Under each wing of a drone a 24 mm tube carries a lift motor at either end, and a two-part fairing must cover tube, leads and motor mounts; this is the left half, 200 a year. With the datum on the tube's axis midway between the motors, the tube is level for 164 mm each way, then droops 5° and ends at 490 mm; the motors, 72 mm in diameter, stand at ±535 mm with their upper faces 30 mm below the datum and the heads of their four screws, 10.6 mm off the motor's axis each way, 3.5 mm below it, each on a spacer 6 mm in diameter. The wing's underside covers the middle from 74 mm ahead to 232 mm behind, about 19 mm up at 45 mm behind. The tube takes the thrust; the fairing sees rotor wash, rain and -15 to 50 °C.

The fairing carries little load, so it can be light: polycarbonate with a 1 mm wall, vacuum formed, routed, drilled and painted. The program draws that wall throughout, but forming will not hold it: round a pod the sheet stretches from 45 to 119 mm, on the stem only 1.2 to 1.5 times. From a 1.5 mm sheet the stem comes out at 1.0 to 1.2 mm and the pods at about 0.6 mm, so the adhesive on the motor mounts must fill 0.4 mm more than drawn. Stem and both pods are one skin, which avoids a seam at the narrow neck.

The halves part on the boom's upright middle plane, and 1.5° of draft releases them from a one-sided tool. The stem is 29 mm wide over both halves, leaving 1.5 mm beside the tube; the leads run above it. Under the wing, where the section is taller, its lower corners come within 0.4 mm of the tube, or 0.2 mm where the wall is 1.2 mm. The pods swell to 98 mm and taper to closed, rounded ends, 1,256 mm apart.

From below, the router opens a 76 mm well for each motor. That gives 2 mm all round and leaves an 11 mm rim each side at the widest point. Two 6.5 mm holes in the top of each pod admit this half's motor spacers. The upper edge follows the wing's underside with a gap of at least 0.6 mm, so the fairing never takes the clamping force.

CAD program (build123d, mm):

```python
"""Boom shell left.

x runs forward from midway between the motors, y to the left from the parting plane, z up; the tube's axis there is at z = 270.
"""

import math
from bisect import bisect
from functools import cache
from itertools import accumulate
from build123d import *

CUT = Mode.SUBTRACT
HULL_WALL, WING_WALL, BOOM_WALL = 1.2, 0.5, 1
GLUE = 0.15  # bond line
NOSE_DRAW = 0.85
SEAM = 0.09  # from a parting to the rim of each half
STRIP = 0.5
DRAFT = 1.5
BLEND, BLUNT = 10, HULL_WALL + 0.9  # where a panel grows out of a body: radius of the blend; of its trailing edge
WING_FRAME = Pos(111, 150, 306) * Rot(0.55, 0, 0) * Rot(0, -2.3, 0)
WING_ROWS = [(0, 0, -355, 0, 48), (1290, -128, -314, 0, 25)]  # y, leading edge, trailing edge, rise, thickness
CAMBER = 0.02
HALF_EDGE = WING_WALL + SEAM
EDGE_LAND = 2
BOOM_Y = 520
ROTOR_X = 535
STEM = [(-430, 14.5, 232, 268), (-290, 14.5, 243, 279), (-258, 14.5, 246, 285), (-228, 14.5, 249, 299), (-170, 14.5, 253, 308), (40, 14.5, 254, 312),
        (75, 14.5, 254, 308), (95, 14.5, 254, 300), (120, 14.5, 254, 292), (170, 14.5, 252, 288), (290, 14.5, 243, 279), (430, 14.5, 232, 268)]
POD = [(-105, 14.5, 232, 268), (-85, 19, 230, 267), (-55, 36, 225, 267), (-25, 47, 222, 267), (0, 49, 221, 266), (25, 46, 221, 264),
       (50, 37, 221, 259), (75, 22, 224, 251), (88, 11, 229, 244), (93, 3, 234, 239)]  # about the motor's axis
BOOM = [*((-ROTOR_X - x, *size) for x, *size in POD[:0:-1]), *STEM, *((ROTOR_X + x, *size) for x, *size in POD[1:])]
BOOM_END, BOOM_FULLNESS, SHELL_GAP = BOOM[-1][0], 2.5, 0.6
MOTOR_Z = 240
MOTOR_D = 72
MOTOR_SCREW_Z = 266.5
MOTOR_PCD = 30
MOTOR_WELL, SPACER_HOLE = MOTOR_D + 4, 6.5
TAIL_ROWS = [(52, -19, -266, 0, 26), (428, -155, -286, 0, 14)]


def steps(a, b, count):
    return [a + (b - a) * k / count for k in range(count + 1)]


@cache
def slopes(rows):
    rates = [[(v - u) / (b[0] - a[0]) for u, v in zip(a[1:], b[1:])] for a, b in zip(rows, rows[1:])]
    return [[2 * p * q / (p + q) if p * q > 0 else 0 for p, q in zip(before, after)] for before, after in zip(rates[:1] + rates, rates + rates[-1:])]


def through(rows, x):
    """The row at x, on curves that pass through the rows and never overshoot them."""
    k = min(max(bisect(rows, x, key=lambda row: row[0]) - 1, 0), len(rows) - 2)
    h = rows[k + 1][0] - rows[k][0]
    t, slope = (x - rows[k][0]) / h, slopes(tuple(rows))
    if not 0 <= t <= 1:
        return [a + t * (b - a) for a, b in zip(rows[k][1:], rows[k + 1][1:])]
    return [(1 - t) ** 2 * ((1 + 2 * t) * a + t * h * p) + t * t * ((3 - 2 * t) * b + (t - 1) * h * q) for a, b, p, q in zip(rows[k][1:], rows[k + 1][1:], slope[k], slope[k + 1])]


def evenly(rows, a, b, step):
    """Stations from a to b at even distances along the outline: a loft through uneven sections bulges."""
    fine = steps(a, b, 400)
    sizes = [through(rows, x) for x in fine]
    run = [0, *accumulate(math.hypot(fine[1] - fine[0], max(abs(v - u) for u, v in zip(p, q))) for p, q in zip(sizes, sizes[1:]))]
    table = list(zip(run, fine))
    return [through(table, s)[0] for s in steps(0, run[-1], max(round(run[-1] / step), 3))]


def closed(*edges):
    """A closed wire of curves in order, with straight lines across the gaps between them."""
    gaps = [Edge.make_line(a @ 1, b @ 0) for a, b in zip(edges, edges[1:] + edges[:1]) if (a @ 1 - b @ 0).length > 1e-4]
    return Wire([*edges, *gaps])


def lofted(*runs):
    """One solid through several runs of sections; each run begins where the last one ends."""
    skin = [face for run in runs for face in Shell.make_loft(run, len(run) == 2).faces()]
    return Solid(Shell([Face(runs[0][0]), *skin, Face(runs[-1][-1])]))


def crossing(rising, low, high):
    """Where a function passes zero, from below at low to above at high."""
    for _ in range(22):
        middle = (low + high) / 2
        low, high = (middle, high) if rising(middle) < 0 else (low, middle)
    return low


def curve(points):
    return Edge.make_spline(list(points), parameters=list(range(len(points))))


def rod(start, end, d, at=Location()):
    start, end = Vector(start), Vector(end)
    return at * Solid.make_cylinder(d / 2, (end - start).length, Plane(start, z_dir=end - start))


def spot(place, *point):
    return (place * Pos(*point)).position


def facing(origin, z, x=None):
    return Location(Plane(Vector(origin), x_dir=x, z_dir=z))


def mirrored(left):
    with BuildPart() as part:
        add(left)
        mirror(about=Plane.XZ, mode=Mode.REPLACE)
    return part.part


def rimmed(outer, inner, parting, side, wall):
    """The two lines of a skin's section, with a square rim at the nose and a flat land behind the tail."""
    def line(points, least):
        xs = accumulate((p.X for p in points), lambda before, x: min(x, before - 0.05))
        heights = [least, *(max(side * (p.Z - parting), least) for p in points[1:-1]), least, least]
        return [Vector(x, points[0].Y, parting + side * h) for x, h in zip([*xs, outer[-1].X - EDGE_LAND], heights)]
    return [Vector(outer[0].X, outer[0].Y, parting + side * SEAM), *line(outer, SEAM + wall)], line(inner, SEAM)


class Body:
    """A streamlined body along x: rows of half width, bottom and top; its halves part at y = 0."""

    def __init__(self, rows, fullness, step):
        self.rows, self.n, self.step = rows, fullness, step

    def _skin(self, x, angle):
        half, low, high = through(self.rows, x)
        reach = (abs(math.sin(angle)) ** self.n + abs(math.cos(angle)) ** self.n) ** (-1 / self.n)
        y = half * reach * math.sin(angle)
        return Vector(x, y, (low + high) / 2 - ((high - low) / 2 - math.tan(math.radians(DRAFT)) * y) * reach * math.cos(angle))

    def point(self, x, angle, inset=0.0):
        """On the left flank, at an angle from the keel, so far under the skin."""
        around = self._skin(x, angle + 0.01) - self._skin(x, angle - 0.01)
        inward = Vector(0, -around.Z, around.Y).normalized()
        taper = (self._skin(x + 1, angle) - self._skin(x - 1, angle)).dot(inward) / 2
        p = self._skin(x, angle) + inward * inset * math.hypot(1, taper)
        return Vector(x, p.Y if 0.001 < angle < math.pi - 0.001 else 0, p.Z)

    def seat(self, x, angle):
        """A place on the left flank, z out."""
        along, around = self._skin(x + 1, angle) - self._skin(x - 1, angle), self._skin(x, angle + 0.01) - self._skin(x, angle - 0.01)
        return facing(self._skin(x, angle), around.cross(along), along)

    def beam(self, x, z, inset):
        """Half the width at that height."""
        return self.point(x, crossing(lambda angle: self.point(x, angle, inset).Z - z, 0, math.pi), inset).Y

    def distance(self, point):
        """Of a point from the skin; negative inside."""
        def size(x, y, z):
            half, low, high = through(self.rows, x)
            return (abs(y / half) ** self.n + abs((z - (low + high) / 2) / ((high - low) / 2 - math.tan(math.radians(DRAFT)) * abs(y))) ** self.n) ** (1 / self.n)
        x, y, z = point
        here = size(x, y, z)
        return (here - 1) * 0.01 / math.hypot(size(x + 0.01, y, z) - here, size(x, y + 0.01, z) - here, size(x, y, z + 0.01) - here)

    def flank(self, x, inset=0.0, side=1, down=False, seam=0.0):
        points = [self.point(x, a, inset) for a in steps(0, math.pi, 14)]
        lean = math.tan(math.radians(DRAFT))
        ways = [Vector(0, side, lean) * (points[1] - points[0]).length, Vector(0, -side, lean) * (points[-1] - points[-2]).length]
        points = [Vector(p.X, side * max(p.Y, seam), p.Z) for p in points]
        if down:
            points, ways = points[::-1], [-ways[1], -ways[0]]
        return Edge.make_spline(points, ways, parameters=list(range(15)), scale=False)

    def ring(self, x, inset=0.0):
        return closed(self.flank(x, inset), self.flank(x, inset, -1, True))

    def stations(self, x0, x1):
        return evenly(self.rows, x0, x1, self.step)

    def solid(self, x0, x1, inset=0.0):
        return Solid.make_loft([self.ring(x, inset) for x in self.stations(x0, x1)])

    def half(self, x0, x1):
        return Solid.make_loft([closed(self.flank(x, seam=SEAM)) for x in self.stations(x0, x1)])

    def half_shell(self, x0, x1, wall):
        return Solid.make_loft([closed(self.flank(x, seam=SEAM), self.flank(x, wall, down=True, seam=SEAM)) for x in self.stations(x0, x1)])

    def strip(self, x0, x1, crest, width, inset):
        """What laps the keel's or the crest's seam from inside."""
        def across(x, depth):
            reach = math.atan(width / 2 / through(self.rows, x)[0])
            points = [(a, self.point(x, abs(crest * math.pi - abs(a)), depth)) for a in steps(-reach, reach, 4)]
            return [Vector(x, math.copysign(p.Y, a), p.Z) for a, p in points]
        return Solid.make_loft([closed(curve(across(x, inset)), curve(across(x, inset + STRIP)[::-1])) for x in self.stations(x0, x1)])


class Panel:
    """A lifting surface along y: rows of leading edge, trailing edge, rise and thickness; NACA four-digit sections."""

    def __init__(self, rows, camber=0.0, edge=HALF_EDGE, step=14, wall=WING_WALL):
        self.rows, self.camber, self.edge, self.step = rows, camber, edge, step
        self.wall, self.room = wall, wall + GLUE
        self.root, self.tip = rows[0][0], rows[-1][0]

    def _skin(self, y, u):
        nose, tail, rise, thick = through(self.rows, y)
        s, chord = u * u, nose - tail
        half = 5 * thick * (0.2969 * abs(u) - 0.126 * s - 0.3516 * s ** 2 + 0.2843 * s ** 3 - 0.1036 * s ** 4) + self.edge * s
        return Vector(nose - chord * s, y, rise + 4 * self.camber * chord * s * (1 - s) + math.copysign(1, u) * half)

    def point(self, y, u, inset=0.0, fade=2):
        """u runs from -1 at the trailing edge below, round the nose at 0, to 1 at the trailing edge above."""
        way = (self._skin(y, u + 1e-4) - self._skin(y, u - 1e-4)).normalized()
        sweep = through(self.rows, y + 0.5)[0] - through(self.rows, y - 0.5)[0]  # a swept nose keeps its wall; the allowance fades toward the flanks
        return self._skin(y, u) + Vector(-way.Z - (math.hypot(1, sweep) - 1) * max(way.Z, 0) ** fade, 0, way.X) * inset

    def u_at(self, x, y):
        nose, tail = through(self.rows, y)[:2]
        return math.sqrt((nose - x) / (nose - tail))

    def height(self, x, y, side):
        """z of the upper (1) or lower (-1) skin, or of the mean line (0)."""
        u = self.u_at(x, y)
        return self._skin(y, side * u).Z if side else (self._skin(y, u).Z + self._skin(y, -u).Z) / 2

    def line(self, y, u0, u1, inset=0.0):
        return curve([self.point(y, u, inset) for u in steps(u0, u1, 32 if u0 * u1 < 0 else 16)])

    def ring(self, y, inset=0.0, first=0.0, last=1.0):
        if first:
            return closed(self.line(y, -last, -first, inset), self.line(y, first, last, inset))
        return closed(self.line(y, -last, last, inset))

    def solid(self, y0, y1, inset=0.0, first=0.0, last=1.0):
        ys = (y0, y1) if len(self.rows) == 2 else evenly(self.rows, y0, y1, self.step)
        return Solid.make_loft([self.ring(y, inset, first, last) for y in ys], len(ys) == 2)

    def layer(self, y0, y1, side, outer, inner, first, last):
        """What lies between two depths under the upper or the lower skin."""
        return Solid.make_loft([closed(self.line(y, side * first, side * last, outer), self.line(y, side * last, side * first, inner)) for y in (y0, y1)], True)

    def skin(self, y, side, flat=False):
        """The outer and the inner line of the upper or the lower skin, as points from nose to tail that keep clear of the parting."""
        nose, tail, rise, _ = through(self.rows, y)
        lift = self.wall * math.hypot(1, through(self.rows, y + 0.5)[2] - through(self.rows, y - 0.5)[2])
        if flat:
            outer, inner = ([Vector(nose - back + (tail - nose + back) * u * (0.2 + 0.8 * u), y, rise) for u in steps(0, 1, 16)] for back in (0, self.wall))
        else:
            outer, inner = ([self.point(y, side * u, inset * min(NOSE_DRAW + 2 * u * u, 1)) for u in steps(0, 1, 16)] for inset in (0, self.wall))
        return rimmed(outer, inner, rise, side, self.wall if flat and side > 0 else lift)

    def dowel(self, d, y0, y1):
        """The ends of a dowel that lies as far forward in the nose as it can."""
        def centre(y):
            nose = through(self.rows, y)[0]
            room = [self.point(y, u, self.wall) for u in steps(-0.3, 0.3, 60)]
            at = lambda back: Vector(nose - back, y, self.height(nose - back, y, 0))
            return at(crossing(lambda back: min((p - at(back)).length for p in room) - 0.51 * d, self.room + 1, 3 * d))
        return centre(y0), centre(y1)

    def blended(self, frame, body, buried, end, inset=0.0):
        """The panel grown out of a body, from y = buried inside it to y = end, with a blend all round and a round trailing edge."""
        def point(y, u, depth):
            """Beyond 1, u turns round the trailing edge."""
            last = self.u_at(through(self.rows, y)[1] + BLUNT, y)
            if abs(u) <= 1:
                return spot(frame, self.point(y, u * last, depth - (BLUNT - self.edge) * u ** 12, 1))
            above, below = (self.point(y, side * last, depth - BLUNT + self.edge) for side in (1, -1))
            arm = (above - below) * math.copysign(0.5, u)
            return spot(frame, (above + below) / 2 + arm.rotate(Axis.Y, -90 * math.copysign(abs(u) - 1, u)))

        us = [*steps(-1, 1, 32), 2]
        turns = [math.radians(a) for a in steps(12, 90, 5)]
        blend = [(BLEND - (BLEND + inset) * math.cos(a) - 0.8 * (1 - math.sin(a)), (BLEND + inset) * math.sin(a) - BLEND) for a in turns]  # off the body, under the panel

        def section(ys, depth):
            *flank, tail = (point(y, u, depth) for y, u in zip(ys, us))
            return Wire([curve(flank), Edge.make_three_point_arc(flank[-1], tail, flank[0])])

        levels = [[crossing(lambda y: body.distance(point(y, u, depth)) - off, buried, end) for u in us] for off, depth in blend]
        foot = sum(levels[-1]) / len(us)
        shares = [0, 1] if len(self.rows) == 2 else [(y - foot) / (end - foot) for y in evenly(self.rows, *sorted((foot, end)), self.step)]
        flare = [section(ys, depth) for ys, (_, depth) in zip(levels, blend)]
        free = [section([y + (end - y) * share for y in levels[-1]], inset) for share in sorted(shares)[1:]]
        return lofted([section([buried] * len(us), inset), flare[0]], flare, [flare[-1], *free])

    def seat(self, x, y, side, sink=0.0):
        """A place on the skin: x forward, z out."""
        at = lambda x, y: Vector(x, y, self.height(x, y, side))
        forward = (at(x + 5, y) - at(x - 5, y)).normalized()
        return facing(at(x, y), forward.cross(at(x, y + 5) - at(x, y - 5)) * side, forward) * Pos(0, 0, -sink)


boom = Body(BOOM, BOOM_FULLNESS, 9)
wing = Panel(WING_ROWS, CAMBER)
tail = Panel(TAIL_ROWS)
square = lambda radius: [(radius * math.cos(a), radius * math.sin(a)) for a in (math.radians(45 + 90 * k) for k in range(4))]
MOTOR_HOLES = square(MOTOR_PCD / 2)


def bores(holes):
    return [rod(at, Vector(at) + Vector(along) * depth, d) for at, along, d, depth in holes]


def wing_seat(gap):
    """The wing's underside, as the boom sees it from the side."""
    y = BOOM_Y - WING_FRAME.position.Y - STEM[0][1]
    points = [spot(WING_FRAME, wing.point(y, u, -gap)) for u in steps(-1, 0, 24)]
    under = curve([Vector(p.X, -50, p.Z) for p in points])
    start, end = under @ 0, under @ 1
    roof = Wire.make_polygon([end, end + Vector(0, 0, 40), start + Vector(-20, 0, 50), start + Vector(-20, 0, 2), start], close=False)
    return Solid.extrude(Face(Wire([under, *roof.edges()])), (0, 100, 0))


ENDS = [Rot(0, 0, turn) * Pos(ROTOR_X, 0, 0) for turn in (0, 180)]  # the two motors' axes
BOOM_HOLES = [((way * ROTOR_X + x, y, MOTOR_SCREW_Z + 1), (0, 0, -1), SPACER_HOLE, 7) for way in (-1, 1) for x, y in MOTOR_HOLES if y > 0]


def motor_wells(d=MOTOR_WELL):
    return [rod((0, 0, 200), (0, 0, MOTOR_Z), d, end) for end in ENDS]


@cache
def boom_skin():
    """The left half as it is formed, with both pods."""
    with BuildPart() as part:
        add(boom.half_shell(BOOM_WALL - BOOM_END, BOOM_END - BOOM_WALL, BOOM_WALL))
        add([boom.half(way * (BOOM_END - BOOM_WALL), way * BOOM_END) for way in (-1, 1)])
    return part.part


@cache
def make_boom_shell(side=1):
    if side < 0:
        return mirrored(make_boom_shell(1))
    with BuildPart() as part:
        add(boom_skin())
        add([wing_seat(SHELL_GAP), *motor_wells(), *bores(BOOM_HOLES)], mode=CUT)
    return part.part


result = make_boom_shell(1)
```
